Under a servo's control board lies the bare floor of a metal cover. Something has to keep solder joints and cut wire ends from touching it.

- Floor: 18 mm wide, from x = -16.8 to 19, measured from the servo's middle. Its corners are cut off at 45 degrees, by 3 mm at the first end and 5.2 mm at the other, and rounded 4.5 mm. A rubber cable plug covers the first end as far as x = -14.8.
- The board starts at x = -14.5, and its underside is 2.6 mm above the floor.
- The board runs on 8.4 V; the inside can reach about 100 °C.
- The insulation must stay put under vibration.
- Yearly need: 3,000.

At 8.4 V almost any unbroken plastic insulates; what counts is that wire ends don't pierce it and that it takes little of the 2.6 mm under the board. PET 0.1 mm thick does both and bears the temperature.

The film is a flat blank, stamped in one stroke and glued to the floor. Its outline follows the floor's eight-sided shape but stays about 1 mm inside the walls, so it lies flat without climbing the edge. At the cable end it starts at x = -14.5, level with the board and 0.3 mm clear of the rubber plug. The corners are rounded by 1 mm, which gives them less tendency to lift than sharp points.

CAD program (CadQuery, mm):

```python
"""Insulating film."""

import math
import cadquery as cq

LENGTH = 40
WIDTH = 20
WALL = 1
ROOM_CORNER = 5.2
FILM_T = 0.1
FILM_INSET = 1
FILM_R = 1
BOARD_START_X = -14.5


def room_corners(grow=0.0, end_x=None, start_x=None):
    """The eight-sided inside of the case, grown all round, and cut short at either end."""
    x, y = LENGTH / 2 - WALL + grow, WIDTH / 2 - WALL + grow
    corner = ROOM_CORNER + grow * (2 - math.sqrt(2))
    start = -x if start_x is None else start_x
    half = [(start, corner - y - x - start), (corner - x, -y)] + ([(x - corner, -y), (x, corner - y)] if end_x is None else [(end_x, -y)])
    return half + [(px, -py) for px, py in reversed(half)]


def film_corners():
    return room_corners(-FILM_INSET, start_x=BOARD_START_X)


result = (
    cq.Workplane("XY")
    .polyline(film_corners())
    .close()
    .extrude(FILM_T)
    .edges("|Z")
    .fillet(FILM_R)
)
```
